This flange takes the torque of a robot's shoulder gear to the upper arm: 240 N m lasting, 320 N m peak. Positions run rearward from the front face of the main bearing.

- Main bearing's inner ring: 100 mm bore, 8 mm wide, clamped through a shim behind it.
- Gear ring: its face at 10.5 mm, with twelve M4 threads on a 93 mm circle; its rim reaches forward to 9.5 mm and is centred on 100 mm.
- Arm casting: seats at -7 mm in a 106.1 mm bore, with a 7 mm wall, eight M6 screws on a 70 mm circle and one 4 mm dowel on the same circle.
- Motor shaft's bearing: 37 mm outside, 7 mm wide, ending at 10.5 mm. It slides on a spring that needs 2 mm in front of it.
- A 17 mm cable tube is fixed in the centre and turns with the flange.
- A cable clamp on the front uses two M2.5 screws, 23 mm apart.
- Yearly number: 100.

Bearing, gear ring, motor bearing and arm all have to share one axis, so their seats are turned on a single piece. 7075 keeps it light and holds the threads. It is 17.5 mm thick.

A 106 mm disc in front forms a 3 mm shoulder for the bearing's inner ring. Twelve M4 screws draw the gear ring up from behind, so the same screws clamp the bearing. Each carries 320 / (0.0465 x 12) = 573 N by friction at peak. Their heads are sunk 4.5 mm, leaving the front face flat for the casting.

The arm's eight M6 screws carry 320 / (0.035 x 8) = 1,143 N each. Their threads are 10.8 mm deep, and the blind holes end inside the metal, so grease can't creep out along them.

The rear pocket is 9 mm deep: 7 mm for the bearing and 2 mm for its spring. The thinnest place is 1.25 mm, between the M4 holes and the bearing seat. The main bearing's ring surrounds it there.

The part in build123d (millimetres):

```python
"""Output flange L."""

import math
from dataclasses import dataclass
from build123d import *

SLIP = 0.015  # off the radius of a pilot
BOND = 0.025  # off the radius of a bonded seat
LEAD = 0.4  # lead-in chamfer
PITCH = {2: 0.4, 2.5: 0.45, 3: 0.5, 4: 0.7, 5: 0.8, 6: 1, 8: 1.25, 10: 1.5, 12: 1.75, 16: 2}
CLEARANCE = {2: 2.4, 2.5: 2.9, 3: 3.4, 4: 4.5, 5: 5.5, 6: 6.6, 8: 9, 10: 11}
COUNTERBORE = {2.5: 5, 3: 6, 4: 7.5, 5: 9.5, 6: 11}
BALL_BEARINGS = {624: (2, 6.5, 5), 686: (3, 6.5, 5), 6700: (5, 7.5, 4), 6701: (6, 9, 4), 6801: (6, 10.5, 5), 6802: (7.5, 12, 5),
                 6803: (8.5, 13, 5), 6804: (10, 16, 7), 6805: (12.5, 18.5, 7), 6806: (15, 21, 7)}  # inner radius, outer radius, width
FLANGE_FACE = -7
WIDE_FACE = -10
HUB_END = 10.5
MOTOR_FLANGE = 9.5
GAUGE_STEP = 3.2
REAR_PILOT = 2.5
ENCODER_RING = 4
WALL_LAND = 0.8
RETAINER_GROOVE = 0.8
RETAINER_PLAY = 0.1
WAVE_ROOM = 2
OUTPUT_DOWEL_ANGLE = 22.5
DOWEL_ROOT = 7
BRAKE_FOOT = 4
REAR_WALL = 3
REAR_BOSS = 6
STANDOFF = 10
CLAMP_SCREWS = 11.5
HEAD_HEIGHT = 3


@dataclass(frozen=True)
class Drive:
    tag: str
    gear: int  # catalogue size of the strain wave gear
    pitch: float
    bore: float  # of the crossed roller bearing
    housing: float
    mount: tuple  # screws: thread, circle, length
    ring: tuple  # thread, circle, count
    spline: tuple  # thread, circle, count, length
    cup: tuple  # thread, circle, length
    output: tuple  # thread, circle, length
    wide: tuple  # thread, circle, length, radius of the wide flange
    bearings: tuple  # shaft nose, motor wall, centre tube
    spline_end: float
    cup_end: float
    plate: tuple  # cup clamp plate: radius, thickness
    seal: tuple  # shaft seal: radius, width
    sensor: tuple  # thickness, hub, rim, width of a spoke
    stator: tuple  # radius, bore, length
    brake: tuple  # radius, length, N m
    dowel: tuple  # diameter, length through the stack
    amps: float
    grams: tuple  # main bearing, circular spline, flexspline, wave generator, stator, rotor, brake

    nose = property(lambda s: BALL_BEARINGS[s.bearings[0]][0])
    shaft = property(lambda s: BALL_BEARINGS[s.bearings[1]][0])
    tube = property(lambda s: BALL_BEARINGS[s.bearings[2]][0])
    cam = property(lambda s: s.nose + 0.6 * (s.shaft - s.nose))
    rotor_seat = property(lambda s: s.shaft + 2)
    cup_boss = property(lambda s: s.plate[1] - 1)
    plate_front = property(lambda s: s.cup_end - s.cup_boss - s.plate[1])
    gear_end = property(lambda s: s.cup_end - 0.5)
    sensor_end = property(lambda s: s.cup_end + s.sensor[0])
    motor_front = property(lambda s: s.sensor_end - REAR_PILOT)
    seat = property(lambda s: s.motor_front + MOTOR_FLANGE)  # the face that bears on the link
    wall_bearing = property(lambda s: s.motor_front + GAUGE_STEP + 1)
    wall_seat = property(lambda s: BALL_BEARINGS[s.bearings[1]][1])
    shaft_groove = property(lambda s: s.wall_bearing - RETAINER_PLAY - RETAINER_GROOVE)
    wall_groove = property(lambda s: s.wall_bearing + BALL_BEARINGS[s.bearings[1]][2] + RETAINER_PLAY)
    wall_end = property(lambda s: max(s.wall_groove + RETAINER_GROOVE + WALL_LAND, s.stator_front))
    sleeve = property(lambda s: s.stator[0] + 5)
    recess = property(lambda s: s.sleeve + 6)
    stator_front = property(lambda s: s.seat + 2)
    stator_end = property(lambda s: s.stator_front + s.stator[2])
    sleeve_end = property(lambda s: s.stator_end - BRAKE_FOOT)
    brake_front = property(lambda s: s.stator_end + HEAD_HEIGHT + 1)
    brake_end = property(lambda s: s.brake_front + s.brake[1])
    back = property(lambda s: s.brake_end + REAR_WALL)
    tube_end = property(lambda s: s.brake_end + REAR_BOSS + 0.5 + ENCODER_RING)
    boss = property(lambda s: BALL_BEARINGS[s.bearings[2]][1] + 2)
    board = property(lambda s: s.back + STANDOFF)


LARGE = Drive("L", gear=32, pitch=40.6, bore=50, housing=66, mount=(4, 62, 70), ring=(3, 61.5, 8), spline=(4, 46.5, 12, 25),
              cup=(6, 25, 14), output=(6, 35, 16), wide=(5, 71.5, 14, 77), bearings=(6805, 6806, 6803), spline_end=24.5, cup_end=47,
              plate=(30.5, 4), seal=(18.5, 4), sensor=(7, 32, 48, 10), stator=(46, 29, 25), brake=(30, 16, 2.5), dowel=(4, 28), amps=9,
              grams=(160, 330, 110, 260, 590, 130, 260))
FLIP = Rot(180, 0, 0)


def polar(radius, angle, z=0):
    return Vector(radius * math.cos(math.radians(angle)), radius * math.sin(math.radians(angle)), z)


def bolt_circle(radius, count, start=0, z=0, facing=1):
    """Places on a circle; their +z points out of the work, the way a screw's head does."""
    return [Pos(polar(radius, start + 360 * k / count, z)) * (FLIP if facing < 0 else Rot()) for k in range(count)]


def half_section(corners):
    """A sketch through corners (radius, z); a third number chamfers that corner."""
    points = []
    for before, corner, after in zip([corners[-1], *corners], corners, [*corners[1:], corners[0]]):
        here = Vector(corner[:2])
        points += [here + (Vector(other[:2]) - here).normalized() * corner[2] for other in (before, after)] if corner[2:] else [here]
    return Plane.XZ * Face(Wire.make_polygon(points))


def turned(*corners, at=(Pos(),), mode=Mode.ADD):
    """Revolves a half section about Z, once at each place."""
    body = revolve(half_section(corners), Axis.Z, mode=Mode.PRIVATE)
    with Locations(*at):
        add(body, mode=mode)


def counterbored(places, thread, depth, head_depth):
    head, shank = COUNTERBORE[thread] / 2, CLEARANCE[thread] / 2
    turned((0, 0), (head, 0), (head, -head_depth), (shank, -head_depth), (shank, -depth), (0, -depth), at=places, mode=Mode.SUBTRACT)


def tapped(places, thread, depth):
    """A blind thread, with its core hole two pitches deeper."""
    core, floor = (thread - PITCH[thread]) / 2, -depth - 2 * PITCH[thread]
    turned((0, 0), (thread / 2, 0), (thread / 2, -depth), (core, -depth), (core, floor), (0, floor - core * math.tan(math.radians(31))),
           at=places, mode=Mode.SUBTRACT)


def reamed(places, diameter, depth):
    """A blind hole for a dowel, a little deeper than this goes in."""
    radius, floor = diameter / 2, -depth - 1
    turned((0, 0), (radius, 0), (radius, floor), (0, floor - radius * math.tan(math.radians(31))), at=places, mode=Mode.SUBTRACT)


def output_dowel(s, wide, facing=1):
    """Clocks the next link to the output: the axis's zero is set from it."""
    return bolt_circle(s.wide[1], 1, 0, WIDE_FACE, facing) if wide else bolt_circle(s.output[1], 1, OUTPUT_DOWEL_ANGLE, FLANGE_FACE, facing)


def spline_holes(s, z):
    return bolt_circle(s.spline[1], s.spline[2], 180 / s.spline[2], z, -1)


def hub_corners(s, face):
    """The part of an output flange inside the main bearing, from its shoulder round to the centre tube's seat."""
    _, outer, width = BALL_BEARINGS[s.bearings[0]]
    floor = HUB_END - width - WAVE_ROOM
    return [(s.bore + 3 - SLIP, 0), (s.bore, 0), (s.bore, HUB_END, LEAD), (outer + SLIP, HUB_END, LEAD), (outer + SLIP, floor),
            (s.tube + BOND, floor, LEAD), (s.tube + BOND, face)]


s = LARGE

with BuildPart() as flange:
    turned((s.bore + 3 - SLIP, FLANGE_FACE, LEAD), *hub_corners(s, FLANGE_FACE))
    counterbored(spline_holes(s, FLANGE_FACE), s.spline[0], HUB_END - FLANGE_FACE, 4.5)
    tapped(bolt_circle(s.output[1], 8, 0, FLANGE_FACE, -1), s.output[0], 1.8 * s.output[0])
    tapped(bolt_circle(CLAMP_SCREWS, 2, 0, FLANGE_FACE, -1), 2.5, 5)
    reamed(output_dowel(s, False, -1), s.dowel[0], DOWEL_ROOT)

result = flange.part
```
